Far end of a tilting cassette cradle: this part ties the two side walls together and guides a badly placed cassette in.

Distances are from the hinge axis, with the cradle lying flat. The walls are 1.5 mm stainless sheet with their inner faces 106 mm apart. They reach 186 mm along, from 15 mm below the axis to 18 mm above it, where they bend outward into slopes, 50 degrees from level, that the cassette lies on. Roller axles are fixed in them 177 mm along, flush inside.

The cassette is up to 150 mm long and should lie against legs 7.5 mm behind the axis, but an operator may lower it up to 25 mm short of them. It must then slide down off this end under its own weight of 3 to 32 N, without catching on an edge; it slides the rest of the way as the cradle tilts up. Someone may also lean on the rollers with 100 N. Clean room; 300 a year.

A single strip of 1.5 mm 304 with one bend makes both the tie and the guide. It is 106 mm wide, to fit between the walls, and its ends are welded to them and polished.

The upright part stands 177 mm along, in line with the roller axles, so it braces the walls where the lean comes in. It runs from the walls' lower edge to 17.5 mm above the axis, about where they bend outward.

There the strip folds back and down into the cradle as a ramp, 17 mm long and 40 degrees below level. A cassette set down short has half its weight on the ramp and half on the walls' slopes, where wedging raises the drag by 1/cos 50° = 1.56. With φ as the friction angle, it slides as long as tan(40° - φ) exceeds 1.56 tan φ, which is up to a friction of 0.29. Polypropylene on polished steel has about 0.3, so as drawn such a cassette may stay on the ramp until the cradle tilts. Before the part is made, the ramp must be changed to 50 degrees below level, which raises the limit to 0.37. The ramp ends about 160 mm along. A well-placed cassette ends at 142.5 mm and never touches it, while one set down 25 mm short ends at 167.5 mm and lands on the ramp. The fold, with its 3 mm outer radius, also puts a round edge on top instead of a cut one.

CAD program (build123d, mm):

```python
"""Cross member. End wall of the cradle, with a ramp that leads the cassette in.

The cradle lies flat, with Z up and its far end toward -X. The hinge axis is at X = -11, Z = 5.
"""

from math import cos, radians, sin, tan
from build123d import *

sheet_t, bend_r = 1.5, 1.5
outer_r = bend_r + sheet_t
wall_y = 53
wall_low = -10
cross_x, cross_top, ramp, ramp_l = -187, 22.5, 40, 17


def outline(plane, corners):
    """A sketch on the plane through the corners, rounded where they name a radius."""
    with BuildSketch(plane) as sketch:
        Polygon(*[c[:2] for c in corners], align=None)
        for u, v, radius in (c for c in corners if len(c) == 3):
            fillet(sketch.vertices().sort_by_distance((u, v, 0))[0], radius)
    return sketch.sketch


a = radians(ramp)
centre_x, centre_z, half = cross_x + bend_r, cross_top - outer_r, (radians(90) - a) / 2

def skin(r):
    tip = centre_x + r * sin(a) + ramp_l * cos(a), centre_z + r * cos(a) - ramp_l * sin(a)
    return [(centre_x - r, wall_low), (centre_x - r, centre_z + r / tan(half), r), tip]

with BuildPart() as member:
    extrude(outline(Plane.XZ, skin(outer_r) + skin(bend_r)[::-1]), wall_y, both=True)

result = member.part
```
